Needed: a closure for the lower end of a steel tube that carries one corner of a table, 1,200 a year. From the tube's end upward, the tube has an M22 × 1 thread for 8 mm, then a 2 mm groove of 20.4 mm diameter holding an O-ring of 1.5 mm cord, and a 27 mm hexagon from 12 mm. The closure holds a hardened disc, 20.8 mm across and 4 mm thick, against the tube's end. It carries 750 N pressing down on the disc's middle, and keeps in air at 5.5 bar from outside the tube. When the air is off, it stands on a steel floor 8 mm below the tube's end and is the lower stop.

Disc and floor fix the height below the tube: 8 mm less the 4 mm disc leaves a 4 mm floor in the cap. If the disc spreads the 750 N over a 10 mm circle, that floor bends to only about 45 MPa.

The cap is turned from 27 mm hexagon bar in free-cutting steel, so it takes the same spanner as the tube. It is 19 mm high. Its mouth therefore ends 11 mm above the tube's end, 1 mm short of the tube's hexagon, and the cap tightens on the disc and not on the shoulder.

The first 3 mm of the mouth are bored to 22.8 mm and cover the O-ring. The space from there to the groove is 1.2 mm, so the 1.5 mm cord is squeezed by 20%. A 0.3 mm chamfer leads the ring in. Below lies the M22 × 1 thread, then a 21 mm bore that keeps the disc central. Zinc plating protects it.

The model, in CadQuery:

```python
"""Well cap, mouth up; the origin is the middle of its underside, 8 mm below the tube's end."""

import math

import cadquery as cq

WELL_THREAD = 22
FINE_PITCH = 1
WELL_AF = 27
RELIEF_DEPTH = 0.8
GLAND = 1.2
LEAD_IN = 0.3
CAP_H = 19
CAP_FLOOR = 4
CAP_TAP_DEPTH = 13
CAP_MOUTH = 3
CAP_GLAND = WELL_THREAD + 2 * (GLAND - RELIEF_DEPTH)

# clamps the disc against the tube's end
cap = (
    cq.Workplane("XY")
    .polygon(6, WELL_AF / math.cos(math.pi / 6))
    .extrude(CAP_H)
    .faces(">Z").workplane()
    .cboreHole(WELL_THREAD - FINE_PITCH, WELL_THREAD, CAP_TAP_DEPTH, CAP_H - CAP_FLOOR)
    .faces(">Z").workplane()
    .hole(CAP_GLAND, CAP_MOUTH)
    .faces(">Z").edges("%CIRCLE")
    .chamfer(LEAD_IN)
)

result = cap
```
